- Joins the pull rod of a spring balancer to a pin on a robot's lower arm.
- Datum: the pin's axis, in the middle plane of the joint.
- On the pin sits a bought spherical plain bearing, GE 35: outer ring Ø55 × 20 mm, inner ring 25 mm wide. Its outer ring must be held here, centred on the middle plane.
- The pin is Ø35 mm in the bearing. On the lug's side it is Ø45 mm, up to 13.5 mm from the middle plane, and must turn freely in the eye.
- The rod is Ø50 mm, with its shoulder 100 mm from the pin's axis and an M24 end 38 mm long beyond it. It must not unscrew.
- The arm's lug stands beside the joint: its face is 23 mm off the middle plane, and it reaches up to 70 mm from the pin along the rod.
- Pull: 13.2 to 27.7 kN, changing with every arm stroke.
- Open to oil mist and scale. 300 a year.

The pull never reverses, and 27.7 kN is modest for this size. Beside the bearing about 1,250 mm² of iron remains, so the stress is 22 MPa. Ductile iron carries that easily, and casting gives ring and shank in one piece, with a cored eye.

The ring is 84 mm across and 42 mm wide, which keeps 2 mm between it and the lug. The bearing is pressed into a 54.96 mm bore against a shoulder, where the cast hole narrows to 49 mm. That leaves 2 mm all round the pin's Ø45 mm part, which stands 7.5 mm inside the hole. The bore is 31 mm deep, which centres the 20 mm ring.

The shank stays within 21 mm of the middle plane until 68 mm from the pin, to pass the lug. Only then does it widen to 54 × 56 mm, so that the rod's shoulder has a full seat.

The M24 thread is 46 mm deep, so the rod seats on its shoulder before its end touches. An M8 cross thread takes a set screw that locks it.

The part in FreeCAD (millimetres):

```python
"""Rod eye."""

import math
import FreeCAD as App
import Part
from FreeCAD import Vector

LEAD_IN = 0.8
LOCK_SCREW = (8, 8)  # ISO 4026
PIVOT_OUTER = (55, 20)
PIVOT_OPENING = 49
PIVOT_SEAT = PIVOT_OUTER[0] - 0.04  # N7: the fit keeps the outer ring on its shoulder
EYE_RADIUS, EYE_WIDTH, EYE_LENGTH = 42, 42, 100
EYE_SHANK = [(-EYE_LENGTH, 27, 28), (-86, 26, 28), (-68, 21, 29), (-44, 19, 33), (-20, 18, 35)]  # x, half width, half height
EYE_THREAD = (24, 3, 46)  # diameter, pitch, depth

X, Y, Z = Vector(1, 0, 0), Vector(0, 1, 0), Vector(0, 0, 1)


def turn(points, origin, axis, across):
    """Revolves (radius, z) corners about the axis, with z along it from the origin."""
    corners = [origin + across * r + axis * z for r, z in points]
    face = Part.Face(Part.makePolygon(corners + corners[:1]))
    return face.revolve(origin, axis, 360)


def shank_section(x, wide, high):
    """A section across the shank, with a ridge above and below and rounded corners."""
    radius = wide - 6
    slope = math.atan2(1.5, wide)
    sweep = math.pi / 2 - slope
    centre_y = wide - radius
    centre_z = high - 1.5 - radius * math.tan(sweep / 2)

    def corner(side, up):
        """Three points on the rounding, from the ridge's slope to the flank."""
        return [Vector(x, side * (centre_y + radius * math.cos(a)), up * (centre_z + radius * math.sin(a)))
                for a in (sweep, sweep / 2, 0)]

    top, bottom = Vector(x, 0, high), Vector(x, 0, -high)
    a, b = corner(-1, 1), corner(-1, -1)[::-1]
    c, d = corner(1, -1), corner(1, 1)[::-1]
    curves = [
        Part.LineSegment(top, a[0]), Part.Arc(*a),
        Part.LineSegment(a[2], b[0]), Part.Arc(*b),
        Part.LineSegment(b[2], bottom),
        Part.LineSegment(bottom, c[0]), Part.Arc(*c),
        Part.LineSegment(c[2], d[0]), Part.Arc(*d),
        Part.LineSegment(d[2], top),
    ]
    return Part.Wire([curve.toShape() for curve in curves])


def eye_skin():
    half = EYE_WIDTH / 2
    eye = turn([(0, -half), (EYE_RADIUS - 3, -half), (EYE_RADIUS - 0.5, 2.5 - half), (EYE_RADIUS, 0),
                (EYE_RADIUS - 0.5, half - 2.5), (EYE_RADIUS - 3, half), (0, half)], Vector(0, 0, 0), Y, X)
    shank = Part.makeLoft([shank_section(*section) for section in EYE_SHANK], True, True)
    return eye.fuse(shank).removeSplitter()


def eye_room():
    return Part.makeCylinder(PIVOT_OPENING / 2, 2 * EYE_WIDTH, Vector(0, -EYE_WIDTH, 0), Y)


def pivot_seat():
    r, depth = PIVOT_SEAT / 2, (EYE_WIDTH + PIVOT_OUTER[1]) / 2
    return turn([(0, 1), (r + LEAD_IN, 1), (r + LEAD_IN, 0), (r, -LEAD_IN), (r, -depth), (0, -depth)],
                Vector(0, EYE_WIDTH / 2, 0), Y, X)


def thread_hole():
    size, pitch, depth = EYE_THREAD
    r, core, deep = size / 2, (size - pitch) / 2, depth + 2 * pitch
    return turn([(0, -1), (r, -1), (r, depth), (core, depth), (core, deep), (0, deep + 0.6 * core)],
                Vector(-EYE_LENGTH, 0, 0), X, Y)


def lock_hole():
    # from above the shank into the thread
    return Part.makeCylinder(LOCK_SCREW[0] / 2, 21, Vector(-78, 0, 9), Z)


result = eye_skin()
for cutter in (eye_room(), pivot_seat(), thread_hole(), lock_hole()):
    result = result.cut(cutter)

Part.show(result)
```
